Half of a toy robot's right boot, on the side toward the other leg. Positions are (behind the leg's centre, height above floor); depths run from the boot's seam, in mm.

- Outer half: seam from −47 to 28.8, up to height 55.2. Bosses 4.8 across with 1.8 holes at (−33.5, 10.6) and (13, 18.5) end 5.8 short of the seam.
- Screws: three tapping screws 2.3 × 8, heads 4.4 across.
- Ankle at (0, 42): the outer half's 5 mm boss, holed 1.8, passes through the leg's 8.5 wide eye and ends at depth 4.35.
- Leg and link swing fore and aft through the top, from −4.7 to 6.5.
- Link pin: 2 × 14, centred on the seam at (7, 42).
- Axles: 2 × 24 at (−24, 5) and (21.3, 5), free to move 0.7 forward. Rollers 17.6 wide; tyres 10 across, tapered to 9.3 at their edge on this side, 8.3 from the seam.
- A separate toe panel is trapped between the halves.
- The boot tilts up to 7°, this side down. Stay within 26 of the seam.
- Pushes to 36 N; 200,000 a year.

This half closes over pins, rollers and toe panel, so it should hold them all without further fasteners. Injection moulded ABS gives the seats and the visible skin in one shot. The wall is 1.6 mm.

Three screws enter from this side, where they show least. At the ankle a 7 mm tube meets the end of the boss, so the screw clamps boss to tube while the leg's eye stays free, with 0.1 mm each side. The other two tubes take the outer half's bosses 1.2 mm deep.

The link's pin lies in a blind 2.05 mm hole that ends 7.35 mm from the seam. Axle slots are 2.94 by 2.24 mm and end at 12.35 mm, so both kinds of pin have 0.35 mm past their ends. The heel's wall is recessed round its tyre.

The sole lies 2.5 mm up and rises at 9° from 13 mm outward. At 7° of tilt it still clears the floor by 1.5 mm.

The part in CadQuery (millimetres):

```python
"""Right boot inner."""

import math
import cadquery as cq

WALL = 1.6
DRAFT, RIB_DRAFT = 1.0, 0.6
PLAY = 0.2
LEAD_IN = 0.4
CLEARANCE_HOLE = 2.5
BOSS_D, TUBE_D, COUNTERBORE, NEST = 4.8, 7, 4.8, 1.2
SOLE_Z = 2.5
FOOT_ROWS = [
    (8, -43, 25.6, 19.6, 3.2, 0), (15, -42.4, 25, 19.4, 3.2, 0), (21, -39.6, 23.6, 19, 3.2, 0), (26, -34.6, 21.8, 18.2, 3.2, 0), (30, -28.4, 19.8, 17.2, 3.2, 0),
    (34, -21.6, 17.4, 15.6, 3.1, 0), (37.5, -16.2, 15.2, 13.4, 3, 0), (40.6, -12, 13, 10.8, 3, 0)]
SOLE_ROWS = [(SOLE_Z, -47, 28.8, 21.4, 3.4, 0), (8.8, -47, 28.8, 21.4, 3.4, 0)]
SOLE_FLAT, SOLE_BEVEL = 13, 9  # the underside rises toward each side, so that a splayed boot stays on its tyres
WELT_ROWS = [(5.4, -46.4, 28.2, 20.8, 3.4, 0), (26, -44.6, 27.4, 20.4, 3.4, 0)]
CONE_ROWS = [(35, -13.4, 13.8, 11.8, 3.6, 0), (54, -8.3, 8.7, 7.8, 4, 0), (55.2, -7.4, 7.9, 7, 4, 0)]
HIP_Z = 79
ANKLE_Z = 42
POST_WIDTH = 8.5
POST_DEPTH = 5
WELT_EDGE = [(-50, 3), (32, 3), (32, 24), (15, 24), (11, 15.5), (-27, 13.6), (-33, 17.2), (-50, 17.6)]
INSTEP, INSTEP_EDGE = 0.7, [(-31, 31), (-21, 30.4), (-5, 20.5), (8, 25), (26, 27), (26, 38.8), (-31, 38.8)]
INSTEP_FLAT, INSTEP_SLANT = (-27.1, 31), 32.5  # the facet between toe panel and cone
TOE_AT, TOE_SLANT, TOE_SKIRT = (-41.6, 18.2), 37, 4
TOE_EDGE = [(0, 0), (0.5, 6), (2.2, 11.2), (8, 14.2), (14, 15.2), (18.6, 15.1), (21.3, 12), (21.8, 6), (21.9, 0)]  # (along, across)
BOOT_SCREWS = [(-33.5, 10.6, 7), (13, 18.5, 7)]
ROLLER_AT = [-24, 21.3]
TYRE_D = 10
ROLLER_WIDTH = 17.6
FLOAT, AXLE_PLAY = 0.7, 0.24
TYRE_ROOM = 0.6  # between the heel's wall and its tyre
PIN_D, AXLE_LENGTH, LINK_PIN_LENGTH = 2, 24, 14  # ISO 2338
PIN_ROOM, LINK_SEAT = 0.35, 3.5  # past each end of these pins, and from the boot's seam to each boss of the link's pin
LINK_OFFSET = 7
LINK_BACK = 4.3
CRANK_Z = 97
STRIDE_THROW = 3
END_FLOAT = 0.1  # at each side of the leg's eye


def sin(degrees):
    return math.sin(math.radians(degrees))


def cos(degrees):
    return math.cos(math.radians(degrees))


def tan(degrees):
    return math.tan(math.radians(degrees))


def arch(height, left, right, depth, fullness, crown, past, spans, slope):
    """Half a section: a superellipse with a crowned front and drafted sides, begun a little past the parting."""
    fine = [(math.copysign(abs(cos(k / 2)) ** (2 / fullness), cos(k / 2)), sin(k / 2) ** (2 / fullness) if k % 360 else 0) for k in range(361)]
    run = [0]
    for a, b in zip(fine, fine[1:]):
        run.append(run[-1] + math.dist(a, b))
    points = []
    for k in range(spans + 1):
        along = run[-1] * k / spans
        i = min(sum(length <= along for length in run), 360)
        u, v = (a + (b - a) * (along - run[i - 1]) / (run[i] - run[i - 1]) for a, b in zip(fine[i - 1], fine[i]))
        z = (depth + past) * v * (1 - crown * u * u) - past
        points.append(cq.Vector((left + right) / 2 + u * ((right - left) / 2 - z * tan(DRAFT)), height + slope * z, z))
    ways = [cq.Vector(-tan(DRAFT), slope * way, way) * (points[1].z + past) for way in (1, -1)]
    return cq.Wire.assembleEdges([
        cq.Edge.makeSpline(points, tangents=ways, parameters=list(range(spans + 1)), scale=False),
        cq.Edge.makeLine(points[-1], points[0])])


def hull(rows, grow=0.0, shut=(False, False), ruled=False):
    """A half body lofted through rows (height, left, right, depth, fullness, crown), with its surface moved out by grow. Its ends are drafted."""
    sections, spans = [], 16 if max(row[4] for row in rows) > 3.5 else 10
    for k, (height, *sizes, fullness, crown) in enumerate(rows):
        below, above = rows[max(k - 1, 0)], rows[min(k + 1, len(rows) - 1)]
        leans = [math.atan2(way * (below[i] - above[i]), above[0] - below[0]) for i, way in ((1, -1), (2, 1), (3, 1))]
        lift, slope = grow * math.sin(max(leans, key=abs)), 0
        if k in (0, len(rows) - 1):
            lift = (grow if shut[k > 0] else -grow / 2) * (1 if k else -1)
            slope = tan(RIB_DRAFT) * (-1 if k else 1)
        moved = [size + way * (grow - lift * math.sin(lean)) / math.cos(lean) for size, way, lean in zip(sizes, (-1, 1, 1), leans)]
        sections.append(arch(height + lift, *moved, fullness, crown, 1 - grow / 5, spans, slope))
    return cq.Solid.makeLoft(sections, ruled)


def both_faces(points):
    """A whole outline from its upper half, which begins and ends on y = 0."""
    return [*((x, -y) for x, y in points), *points[-2:0:-1]]


def box_edge(x0, x1, y0, y1):
    return [(x0, y0), (x1, y0), (x1, y1), (x0, y1)]


def outline(points, z=0.0, grow=0.0, bend=0):
    """A closed wire through counterclockwise points, moved out by grow; it runs smoothly through corners of less than bend degrees."""
    spots, corners = [], []
    for k, point in enumerate(points):
        here = cq.Vector(*point, 0)
        come = (here - cq.Vector(*points[k - 1], 0)).normalized()
        go = (cq.Vector(*points[(k + 1) % len(points)], 0) - here).normalized()
        spots.append(cq.Vector(*point, z) + (come + go).cross(cq.Vector(0, 0, 1)) * (grow / (1 + come.dot(go))))
        if math.degrees(come.getAngle(go)) >= max(bend, 0.01):
            corners.append(k)
    runs = [(spots * 2)[a:b + 1] for a, b in zip(corners, [*corners[1:], corners[0] + len(spots)])]
    return cq.Wire.assembleEdges([cq.Edge.makeSpline(run) if bend and len(run) > 2 else cq.Edge.makeLine(run[0], run[-1]) for run in runs])


def prism(points, z0, z1, at=None, draft=DRAFT, grow=0.0, bend=0):
    """The outline drawn from z0 up to z1. It has its size at the level "at", and narrows upward by draft."""
    at = z0 if at is None else at
    return cq.Solid.makeLoft([outline(points, z, grow + (at - z) * tan(draft), bend) for z in (z0, z1)], True)


def block(x0, x1, y0, y1, z0, z1):
    return cq.Solid.makeBox(x1 - x0, y1 - y0, z1 - z0, cq.Vector(x0, y0, z0))


def rib(x0, x1, y0, y1, tip, root=50):
    """A rib that hangs from a shell's wall down to its tip."""
    return prism(box_edge(min(x0, x1), max(x0, x1), y0, y1), tip, root, draft=-RIB_DRAFT)


def post(x, y, d, z0, z1, draft=0.0):
    """A round post or hole with diameter d at z0, which narrows toward z1 by draft."""
    start, way, length = cq.Vector(x, y, z0), cq.Vector(0, 0, 1 if z1 > z0 else -1), abs(z1 - z0)
    if draft:
        return cq.Solid.makeCone(d / 2, d / 2 - length * tan(draft), length, start, way)
    return cq.Solid.makeCylinder(d / 2, length, start, way)


def mouth(x, y, d, z, way, lead=LEAD_IN):
    """The lead-in of a hole of diameter d, which opens at z and runs up (way 1) or down (way -1)."""
    return post(x, y, d + 2 * lead + 0.2, z - way * 0.1, z + way * (lead + 0.2), 45)


def within(body, *tools):
    """The tools as far as they lie in the body: plates that follow a grown skin, or bosses that end in a wall."""
    return [solid for tool in tools for solid in body.intersect(tool).Solids()]


def behind():
    """All on the core's side of a flat parting."""
    return block(-150, 150, -150, 280, -80, 0)


def tubes(screws):
    return [post(x, y, TUBE_D, -meet, 50, -RIB_DRAFT) for x, y, meet in screws]


def screw_seat(meet):
    """The level of the screw's head in the half that has the tube."""
    return NEST + WALL - meet


def screw_holes(screws):
    """Counterbore, clearance hole and the nest for the boss."""
    return [tool for x, y, meet in screws for tool in (
        post(x, y, COUNTERBORE, screw_seat(meet), 50, -RIB_DRAFT),
        post(x, y, CLEARANCE_HOLE, -meet, 10 - meet),
        post(x, y, BOSS_D + PLAY, -meet, NEST - meet, DRAFT),
        mouth(x, y, BOSS_D + PLAY, -meet, 1, 0.3))]


MID = -WALL / 2
TOE_PLANE = cq.Plane(origin=(*TOE_AT, 0), xDir=(cos(TOE_SLANT), sin(TOE_SLANT), 0), normal=(-sin(TOE_SLANT), cos(TOE_SLANT), 0))


def foot(grow=0.0):
    return hull(FOOT_ROWS, grow)


def boot_bodies(grow=0.0):
    """Sole, welt, foot and cone."""
    sole = hull(SOLE_ROWS, grow, (True, True), True).intersect(
        prism(box_edge(-60, 40, SOLE_Z + 0.02, SOLE_ROWS[1][0] - 0.02), -3, 25, 0, RIB_DRAFT * (1 if grow >= MID else 1.2), grow))
    welt = hull(WELT_ROWS, grow, ruled=True).intersect(prism(WELT_EDGE, -3, 25, 20, DRAFT, grow))
    underside = cq.Plane(origin=(0, SOLE_Z, SOLE_FLAT), xDir=(1, 0, 0), normal=(0, -cos(SOLE_BEVEL), sin(SOLE_BEVEL)))
    bevel = block(-70, 50, -20, 20, grow, grow + 10).moved(cq.Location(underside))
    return sole.cut(bevel).Solids()[0], welt.Solids()[0], foot(grow), hull(CONE_ROWS, grow, (False, True), True)


def toe_window():
    return prism(both_faces(TOE_EDGE), -TOE_SKIRT, 8, 0, DRAFT, bend=42)


def boot_openings():
    """The slot for the post, and one for each roller."""
    swing = (CONE_ROWS[-1][0] - ANKLE_Z) * STRIDE_THROW / (CRANK_Z - HIP_Z) + 0.5
    slots = [block(-POST_DEPTH / 2 - swing, LINK_BACK + swing, 52, 58, -2, POST_WIDTH / 2 + 0.3)]
    return slots + [block(y - TYRE_D / 2 - FLOAT - 0.4, y + TYRE_D / 2 + 0.4, 0, SOLE_Z + WALL + 0.2, -2, ROLLER_WIDTH / 2 + PLAY) for y in ROLLER_AT]


LEVER_SIDE = POST_WIDTH / 2 + END_FLOAT


def heel_recess():
    """In the heel's wall, so that the stretched tyre runs free with its axle at the back of the slot."""
    return post(ROLLER_AT[1], TYRE_D / 2, TYRE_D + 2 * TYRE_ROOM, 0, ROLLER_WIDTH / 2 + PLAY, DRAFT)


def axle_slot(y):
    """The axle floats in it; drawn forward, the roller's ratchet meets the pawl."""
    start = ROLLER_WIDTH / 2 + PLAY - 0.05
    origin = (y - FLOAT / 2, TYRE_D / 2, start)
    width = PIN_D + AXLE_PLAY
    slot = cq.Workplane("XY", origin=origin).slot2D(width + FLOAT, width).extrude(AXLE_LENGTH / 2 + PIN_ROOM - start, taper=DRAFT)
    lead = cq.Workplane("XY", origin=origin).slot2D(width + FLOAT + 2 * 0.5, width + 2 * 0.5).extrude(0.6, taper=45)
    return slot.union(lead)


def boot_inside():
    part = cq.Workplane(obj=behind())
    for body in boot_bodies(MID):
        part = part.union(body)
    return part.val()


def boot_shell(inside):
    """With the seats that both halves have: for the toe panel, the link's pin and the rollers' axles."""
    slant = cq.Plane(
        origin=(*INSTEP_FLAT, 0), xDir=(cos(INSTEP_SLANT), sin(INSTEP_SLANT), 0),
        normal=(-sin(INSTEP_SLANT), cos(INSTEP_SLANT), tan(DRAFT)))
    facet = block(-40, 40, -40, 40, 0, 5).moved(cq.Location(slant))

    sole, *others = boot_bodies()
    part = cq.Workplane(obj=sole)
    for body in [*others, *within(foot(INSTEP).cut(facet), prism(INSTEP_EDGE, -3, 25, 15))]:
        part = part.union(body)
    for room in boot_bodies(-WALL):
        part = part.cut(room)
    part = part.cut(behind())
    for opening in [toe_window().moved(cq.Location(TOE_PLANE)), *boot_openings(), heel_recess()]:
        part = part.cut(opening)

    seats = [post(LINK_OFFSET, ANKLE_Z, PIN_D + 2, LINK_SEAT, 50, -RIB_DRAFT)]
    toe = cq.Location(cq.Vector(*TOE_AT, 0), cq.Vector(0, 0, 1), TOE_SLANT)
    seats += [rib(along, along + 2.4, -TOE_SKIRT - 1.3, -TOE_SKIRT - 0.15, 4).moved(toe) for along in (-1, 20)]
    for y in ROLLER_AT:
        coring = prism(box_edge(y - FLOAT - 0.7, y + 0.7, TYRE_D / 2 - 0.7, TYRE_D / 2 + 0.7), 0, 25, AXLE_LENGTH / 2, RIB_DRAFT)
        seats.append(rib(y - FLOAT - 2.3, y + 2.3, SOLE_Z + 1, TYRE_D / 2 + 2.3, ROLLER_WIDTH / 2 + PLAY).cut(coring))
    for seat in within(inside, *seats):
        part = part.union(seat)
    for y in ROLLER_AT:
        part = part.cut(axle_slot(y))
    return (
        part
        .cut(post(LINK_OFFSET, ANKLE_Z, PIN_D + 0.05, 0, LINK_PIN_LENGTH / 2 + PIN_ROOM))
        .cut(mouth(LINK_OFFSET, ANKLE_Z, PIN_D + 0.05, LINK_SEAT, 1))
    )


def inner_boot():
    inside = boot_inside()
    part = boot_shell(inside)
    for boss in within(inside, *tubes(BOOT_SCREWS), post(0, ANKLE_Z, TUBE_D, LEVER_SIDE, 50, -RIB_DRAFT)):
        part = part.union(boss)
    for hole in [*screw_holes(BOOT_SCREWS), post(0, ANKLE_Z, COUNTERBORE, LEVER_SIDE + WALL, 30, -RIB_DRAFT), post(0, ANKLE_Z, CLEARANCE_HOLE, 0, 10)]:
        part = part.cut(hole)
    return part


result = inner_boot()
```
